Background: in a camera lens, a sleeve turns in the barrel as the user focuses. This part keeps it there and backs up the spring that presses it onto its seat. The datum is a shoulder in the barrel, with heights measured towards the open end.

Requirements:
- Screw into the barrel's M49 x 0.5 thread, which runs from the shoulder to the barrel's end at 4 mm. The first 0.9 mm is run-out.
- Leave the sleeve free: its collar is 47.95 mm across and ends 0.05 mm below the shoulder; its neck, 44.95 mm across, passes through.
- House a wave spring, 45.2 mm bore and 46.8 mm outside, that rests on the collar. It is 2 mm high when free and must stand at 1.3 mm, where it gives about 15 N.
- Stay below 4.3 mm, where the focus ring turns.
- Go in from the open end, with a spanner.
- 10,000 a year.

What matters here is one depth: it sets the spring's height, and so the drag that the user feels. The spring gives 15 N for 0.7 mm of squeeze, so an error of 0.1 mm changes it by about 2 N.

The ring bottoms on the barrel's shoulder, and a recess 1.25 mm deep plus the 0.05 mm gap over the collar gives the 1.3 mm. The recess is 47 mm across, 0.2 mm wider than the spring. The 45.3 mm bore clears the turning neck.

I turn it from 6061-T6, thread it and anodise it black. The load is small, so aluminium is ample. It fills the 4 mm of thread and ends flush with the barrel, 0.3 mm below the focus ring. Two spanner slots, 1.5 mm wide and 0.8 mm deep, cross the outer face.

The part in CadQuery (millimetres):

```python
"""Sleeve retainer. The barrel's shoulder, from which heights are measured, is at z = 14.5 here; +z points to the open end."""

import cadquery as cq

PLAY = 0.05  # running fits, off the shaft
EDGE = 0.3
SPANNER_W, SPANNER_DEPTH = 1.5, 0.8  # slots in the threaded rings
BARREL_D = 51
BARREL_END = 18.5
JOURNAL_TO = 14.5
RETAINER_D = 49
SLEEVE_D = 45
FOCUS_SPRING = {"bore": 45.2, "d": 46.8, "t": 0.5, "waves": 4, "fitted": 1.3, "free": 2, "gap": 1}  # holds the sleeve on its seat with 15 N
FOCUS_SPRING_FROM = JOURNAL_TO - PLAY
RECESS_D, RECESS_TO = FOCUS_SPRING["d"] + 0.2, FOCUS_SPRING_FROM + FOCUS_SPRING["fitted"]
RETAINER = [
    (SLEEVE_D + 0.3, RECESS_TO), (RECESS_D, RECESS_TO), (RECESS_D, JOURNAL_TO), (RETAINER_D, JOURNAL_TO),
    (RETAINER_D, BARREL_END), (SLEEVE_D + 0.3, BARREL_END)]

ring = (
    cq.Workplane("XZ")
    .polyline([(d / 2, z) for d, z in RETAINER])
    .close()
    .revolve(360, (0, 0), (0, 1))
    .edges("%CIRCLE")
    .edges(cq.selectors.RadiusNthSelector(-1))
    .chamfer(EDGE)
)

slots = cq.Workplane("XY", origin=(0, 0, BARREL_END)).box(BARREL_D, SPANNER_W, 2 * SPANNER_DEPTH)

result = ring.cut(slots)
```
